If the control of an industrial arm fails, its upper arm runs past the end of its travel and must be stopped without breaking the castings. The stop lies on a flat steel or aluminium seat with two M5 threads 110 mm apart, in a gap 242 mm wide. First contact must come when the arm is 40 mm above the seat, and the force then has a lever of about 200 mm about the pivot. The stop must bear the drive's peak torque of 3,750 N m unharmed. In a runaway it must take up 1,300 J, with no more than about 70 kN on the castings on average, and it is then replaced. There is one for each end of the travel, so 800 are needed a year, exposed to coolant mist.

Rubber that takes 1,300 J at this size would be bulky, so I let steel deform once. A round tube on its side does this with no moving part. It is sawn from seamless S355 tube, 40 mm across with a 4 mm wall and 140 mm long, then drilled and powder coated.

The drive can press with 3,750 / 0.2 = 19 kN. Less the two screw pockets, 118 mm of tube works, and it starts to collapse at about 8 x (355 x 4² / 4) x 118 / 36 = 37 kN. The force rises as the tube flattens and the steel hardens. I estimate a mean of 70 kN, which a press test must confirm. The energy is then spent in 1,300 / 70 = 19 mm, and the bore has 32 mm to give.

Two 11 mm pockets through the upper wall let the screws in. They also cut a flat seat for the heads, 3.5 mm above the base.

The model, in CadQuery:

```python
"""J2 buffer."""

import cadquery as cq

CLEAR = {5: 5.5}

BUFFER_D, BUFFER_WALL, BUFFER_L, BUFFER_POCKET = 40, 4, 140, 11
BUFFER_POINTS, BUFFER_M, BUFFER_GRIP = [(0, 55), (0, -55)], 5, 3.5


def drilled(body, points, m, grip, pocket, deep):
    """Clearance holes above a joint face, with pockets for the heads."""
    seats = cq.Workplane("XY", origin=(0, 0, grip)).pushPoints(points)
    clearance = seats.circle(CLEAR[m] / 2).extrude(grip, both=True)
    pockets = seats.circle(pocket / 2).extrude(deep)
    return body.cut(pockets).cut(clearance)


def make_j2_buffer():
    buffer = (
        cq.Workplane("XZ", origin=(0, 0, BUFFER_D / 2))
        .circle(BUFFER_D / 2)
        .circle(BUFFER_D / 2 - BUFFER_WALL)
        .extrude(BUFFER_L / 2, both=True)
    )
    return drilled(buffer, BUFFER_POINTS, BUFFER_M, BUFFER_GRIP, BUFFER_POCKET, BUFFER_D)


result = make_j2_buffer()
```
